- Carries the rotor of a hybrid stepper and holds a drive screw in its front end.
- Datum: the motor's front face, positive to the rear.
- Bearings: 7 x 14 x 5 from 1.5 to 6.5 (inner ring 9.2 outside); 4 x 13 x 5 from 24.5 to 29.5 (inner ring 6.9 outside). Thrust of 75 N either way goes into them.
- Two toothed steel cores with a ring magnet between them, magnetised along the axis, from 8.25 to 22.75. Core bore 8.04 with a flat 3.52 from the axis; magnet bore 8.1. The shaft must not short the magnet.
- Screw: ground cone, 5.5 across at -2.5, narrowing by 0.2 per mm and ending at 4.1; then an M4 tip from 6 to 11, tightened with 0.6 N m.
- An encoder magnet's stem, 1.96 across and 3 long, enters the rear end.
- 0.07 N m, 1,200 rpm. 1,000 a year.

A magnetic shaft would bridge the ring magnet, so this one is austenitic 303. It is turned from both ends. The cone is ground first. An arbor with the screw's cone and M4 tip then holds the shaft by it, and journals and core seat are ground in that one holding, because rotor and screw must run true to the bearings.

A collar, 9 across, lies between front bearing and cores. It pushes on the 9.2 inner ring without reaching the shield, and gives the cores their stop. A 6.2 shoulder does the same for the rear bearing. The journals are 0.005 over size for a light press; the shoulders take the thrust.

The cores sit on 8.0, with a flat 3.5 from the axis that keys them. It leaves 1.5 mm over the M4 thread.

The socket's cone is 7 long, from 5.5 down to 4.1, so the screw seats on its flanks before it reaches the floor. Under the front bearing at least 1.15 mm of wall remains. The M4 thread behind it is 8 deep. A 2 mm hole, 3.5 deep, takes the stem.

The model, in FreeCAD:

```python
"""Rotor shaft."""

import FreeCAD as App
import Part
from FreeCAD import Vector

EDGE = 0.3  # chamfer on edges and lead-ins
CORNER = 0.5  # the stem's hole is this much deeper than the stem is long
M4 = 4
PITCH = {M4: 0.7}
TAP_ROOM = 2  # pitches drilled beyond a blind thread
CONE_D, CONE_SMALL, CONE_L = 5.5, 4.1, 7  # ground; centres and aims the screw in the rotor shaft
B624 = (4, 13, 5, 6.9, 11)
B687 = (7, 14, 5, 9.2, 12.4)
SEAT_GRIP = 0.005  # the rotor's journals are ground to k5; shoulders, not this grip, take the thrust
LOCK_L = 3.5
PILOT_H = 2
CAP_L = 6.5
STACK_L = 18
SHEET = 0.5
SPIGOT_H = 1.3
CORE_SHEETS = 13
CORE_SEAT = 8
CORE_FLAT = 3.5  # from the axis; it keys the cores
MAGNET_T = 1.5
COLLAR_D, REAR_SHOULDER_D, SHAFT_NOSE = 9, 6.2, 2.5
SOCKET_THREAD = 8
STEM_HOLE = 2
STEM_L = 3
STACK_END = CAP_L + STACK_L  # this and the next: behind the motor's face
FRONT_BEARING = LOCK_L - PILOT_H
FRONT_JOURNAL, SMALL_JOURNAL = B687[0] + SEAT_GRIP, B624[0] + SEAT_GRIP
SHAFT_END = STACK_END + B624[2]
CORE_L = CORE_SHEETS * SHEET
CORE_START = CAP_L + (STACK_L - 2 * CORE_L - MAGNET_T) / 2
CORE_SEAT_END = STACK_END - SPIGOT_H


def half_section(points):
    """The section (radius, z) of a turned piece."""
    corners = [Vector(r, 0, z) for r, z in points]
    return Part.Face(Part.makePolygon(corners + corners[:1]))


def drilled(d, depth):
    """How deep the tap drill goes for a thread of that depth."""
    return depth + TAP_ROOM * PITCH[d]


def tapped_hole(d, depth):
    thread = Part.makeCylinder(d / 2, depth)
    drill = Part.makeCylinder((d - PITCH[d]) / 2, drilled(d, depth))
    return thread.fuse(drill).removeSplitter()


def shaft_points():
    """The rotor shaft's outside, as (radius, z)."""
    front, rear = FRONT_JOURNAL / 2, SMALL_JOURNAL / 2
    return [(front - EDGE, -SHAFT_NOSE), (front, EDGE - SHAFT_NOSE), (front, FRONT_BEARING + B687[2]), (COLLAR_D / 2, FRONT_BEARING + B687[2]),
            (COLLAR_D / 2, CORE_START), (CORE_SEAT / 2, CORE_START), (CORE_SEAT / 2, CORE_SEAT_END), (CORE_SEAT / 2 - EDGE, CORE_SEAT_END + EDGE),
            (REAR_SHOULDER_D / 2, CORE_SEAT_END + EDGE), (REAR_SHOULDER_D / 2, STACK_END), (rear, STACK_END), (rear, SHAFT_END - EDGE), (rear - EDGE, SHAFT_END)]


cone_end = CONE_L - SHAFT_NOSE
section = half_section([(0, cone_end), (CONE_SMALL / 2, cone_end), (CONE_D / 2, -SHAFT_NOSE), *shaft_points(), (0, SHAFT_END)])
shaft = section.revolve(Vector(0, 0, 0), Vector(0, 0, 1), 360)
shaft = shaft.cut(Part.makeBox(CORE_SEAT, CORE_SEAT, STACK_L, Vector(CORE_FLAT, -CORE_SEAT / 2, CORE_START)))
shaft = shaft.cut(tapped_hole(M4, SOCKET_THREAD).translated(Vector(0, 0, cone_end)))
shaft = shaft.cut(Part.makeCylinder(STEM_HOLE / 2, STEM_L + CORNER, Vector(0, 0, SHAFT_END), Vector(0, 0, -1)))

result = shaft
Part.show(result)
```
